A centrifuge's chamber has to be sealed at its mouth, both to the lid above and to the bowl below, by one part that can be pulled off and wiped with ethanol. Taking the deck's top as zero, the deck is 3 mm thick with a round hole of 97 mm radius; the lid's flat underside comes down to 13 mm above, but for an air outlet 96 mm wide and 5 mm high, which is cut into it at the rear, runs out over the seal and stays open; the bowl's flat rim, 101 to 105.6 mm in radius, lies 8.5 mm below and has to be kept pressed down. A rotor of 92 mm radius is lifted out through the hole. The lid is shut with one hand, at no more than 50 N including its latch, so the seal must yield easily. Production is 2,000 a year.

Two faces at different heights, and little force to press them, call for lips that bend and not a solid section that is squeezed. The part is compression moulded in silicone of 60 Shore A. Rubber this soft strips off the undercuts, so the mould needs no moving cores.

A groove 3 mm high grips the edge of the deck without glue. The upper lip slants outward and tapers from about 1.4 to 0.9 mm. Left free it stands 14.2 mm above the deck, so the closed lid bends it by 1.2 mm. Only under the air outlet does it stand free, with 3.8 mm above it. A second slanted lip hangs below and is bent by the same 1.2 mm on the bowl's rim, which holds the bowl down.

The bore is 94.6 mm in radius and lets the rotor pass with 2.6 mm all round. Outside, an arched skirt 2.4 mm thick comes down on the deck at 112 mm radius and covers the joint, so there is no open groove to clean.

The model, in OpenSCAD:

```openscad
// Gasket. 60 Shore A. A groove grips the deck's edge; the lid and the bowl's rim each bend a slanted lip, which is drawn free. Heights count from the bench, so the deck's top lies at z = 200

$fn = 360;

WALL = 3;
DECK = 200;
MOUTH_R = 97;
LINER = 213;
BOWL_R = 101;
BOWL_TOP = 191.5;
GASKET_R = 112;
GASKET_SQUEEZE = 1.2;

bore = MOUTH_R - 2.4;
under = DECK - WALL;
top = DECK + 10;
lip = LINER + GASKET_SQUEEZE;
low = BOWL_TOP - GASKET_SQUEEZE;

// Points of an arc about c, from angle a to angle b
function arc(c, r, a, b, steps = 24) =
    [for (i = [0 : steps]) let (t = a + (b - a) * i / steps) c + r * [cos(t), sin(t)]];

module profile() {
    polygon(concat(
        [
            [bore + 4.6, lip], [bore, top - 0.4], [bore, under - 2.4],
            [BOWL_R - 2, under - 2.4], [BOWL_R + 2.4, low], [BOWL_R + 3, low + 0.6],
            [BOWL_R, under - 2.4], [BOWL_R, under], [MOUTH_R, under], [MOUTH_R, DECK],
            [MOUTH_R + 1.5, DECK], [MOUTH_R + 0.4, top - 4], [MOUTH_R + 1.6, top - 2.4]
        ],
        arc([GASKET_R - 10, DECK], 7.6, 90, 0),
        arc([GASKET_R - 10, DECK], 10, 0, 90),
        [[bore + 2.4, top], [bore + 5.2, lip - 0.6]]
    ));
}

rotate_extrude() profile();
```
